A toy buggy weighing 120 g with its cells needs a chunky off-road tyre that grips a school floor. Everything is measured from the rim's outer face, inward.

The rim has a lip 21 mm across and 1.9 mm long. Behind it is a 19.4 mm barrel that ends at 6 mm, with 15 small ribs reaching 20 mm across. The tyre is stretched on from behind by hand at the works and must stay on without glue. The axle runs 15.7 mm above the floor, which fixes the rolling radius. The car's deck passes 12 mm behind the datum, so stay clear of that.

A stalled motor pulls at the tread with 1.8 N, and a hand on the car can press one wheel down with 18 N. 200,000 a year.

It must stretch over ribs and still grip, and TPE does both in an ordinary mould.

The seat is 19.32 mm across, so the rim's ribs stretch it by about 3 % and bite. A recess for the lip stops it moving outward; inward, only the ribs hold it. The tyre ends at 10.2 mm, 1.8 mm short of the deck.

Solid rubber from seat to tread would be over 5 mm thick, slow to cool and apt to sink. I core it from the back instead, leaving a 1.8 mm seat wall and a tread wall that thickens from 1.3 mm at the open back to about 1.8 mm between the lugs and 2 mm under the fine ribs. Eleven 1 mm webs between them carry the wheel load.

The tread has 22 lugs on the outer part, 0.7 mm high, and 55 fine ribs beside them; both reach the 15.7 mm radius. Lower blocks fill the inner part. The mould parts where lugs and ribs meet, so each half pulls straight off its own pattern.

The model, in CadQuery:

```python
"""Tyre. A cup, open at the back: high lugs on the outer half, fine ribs round the middle, low blocks on the inner half."""

import cadquery as cq

LEAD_IN = 0.5
AXLE_Z = 15.7
RIM_D = 21
RIM_LIP_L = 1.9
RIM_EDGE = 0.3
BARREL_D = 19.4
BARREL_L = 6
TYRE_R, TYRE_BACK, CARCASS_R, TYRE_WALL, TYRE_TAPER = AXLE_Z, 10.2, 15, 1.3, 0.35
SIDEWALL, SIDEWALL_R, SHOULDER_L = 0, 13.2, 1.8
BEAD_R, BEAD_H, LIP_PLAY = 12, 0.3, 0.1
SEAT_GRIP = 0.08  # of the tyre's seat on the barrel, between the knurls
SEAT_WALL, CORE_FLOOR, CORE_R, WEBS, WEB_T = 1.8, 2, 0.7, 11, 1  # cored from the back between seat and tread
LUGS, LUG_W, LUG_L, LUG_CHAMFER = 22, 2.1, 4.4, 0.4
RIBS, RIB_W, RIB_L, RIB_ROOT = 55, 0.95, 1.8, 15.2
BLOCK_W = 2.2  # low blocks on the inner half, between the lugs


def outline(corners):
    """A face through corners (x, y) or (x, y, radius)."""
    points = [corner[:2] for corner in corners]
    face = cq.Sketch().polygon(points + points[:1])
    for x, y, *radius in corners:
        if any(radius):
            face = face.vertices(cq.selectors.NearestToPointSelector((x, y, 0))).fillet(radius[0]).reset()
    return face


def turned(corners):
    """A section through corners (radius, z), revolved about z."""
    return cq.Workplane("XZ").placeSketch(outline(corners)).revolve(360, (0, 0, 0), (0, 1, 0))


seat, lip, band = (BARREL_D - SEAT_GRIP) / 2, RIM_D / 2 + LIP_PLAY, LUG_L + RIB_L
hollow = CARCASS_R - TYRE_TAPER - TYRE_WALL
rows = [(LUGS, 0, LUG_W, [(SIDEWALL_R - 1, SIDEWALL), (TYRE_R - LUG_CHAMFER, SIDEWALL), (TYRE_R, SIDEWALL - LUG_CHAMFER), (TYRE_R, -LUG_L), (CARCASS_R - LEAD_IN, -LUG_L)]),
        (RIBS, 0, RIB_W, [(CARCASS_R, -LUG_L), (TYRE_R, -LUG_L), (TYRE_R, -band), (CARCASS_R, -band)]),
        (LUGS, 180 / LUGS, BLOCK_W, [(hollow + LEAD_IN, -band), (RIB_ROOT, -band), (RIB_ROOT - TYRE_TAPER, -TYRE_BACK), (hollow + LEAD_IN, -TYRE_BACK)])]

tyre = turned([(lip, BEAD_H, RIM_EDGE), (BEAD_R - LEAD_IN, BEAD_H, LEAD_IN), (BEAD_R, SIDEWALL), (SIDEWALL_R, SIDEWALL), (CARCASS_R, -SHOULDER_L, 2),
               (CARCASS_R, -LUG_L), (RIB_ROOT, -LUG_L), (RIB_ROOT, -band), (CARCASS_R, -band), (CARCASS_R - TYRE_TAPER, -TYRE_BACK),
               (hollow, -TYRE_BACK), (hollow - TYRE_TAPER / 2, -CORE_FLOOR, CORE_R), (seat + SEAT_WALL + TYRE_TAPER / 2, -CORE_FLOOR, CORE_R),
               (seat + SEAT_WALL, -BARREL_L), (seat, -BARREL_L), (seat, -RIM_LIP_L), (lip, -RIM_LIP_L)])
webs = (
    cq.Workplane("XY", origin=(0, 0, -BARREL_L))
    .polarArray(seat + SEAT_WALL / 2, 0, 360, WEBS)
    .rect(hollow - seat, WEB_T, centered=(False, True))
    .extrude(BARREL_L - CORE_FLOOR + LEAD_IN / 2)
)
tyre = tyre.union(webs)
for count, turn, width, section in rows:
    block = turned(section).intersect(
        cq.Workplane("XY").box(TYRE_R + 1, width, 3 * TYRE_BACK, centered=(False, True, True))
    )
    blocks = cq.Workplane("XY").polarArray(0, turn, 360, count).eachpoint(lambda loc: block.val().moved(loc))
    tyre = tyre.union(blocks)

result = tyre
```
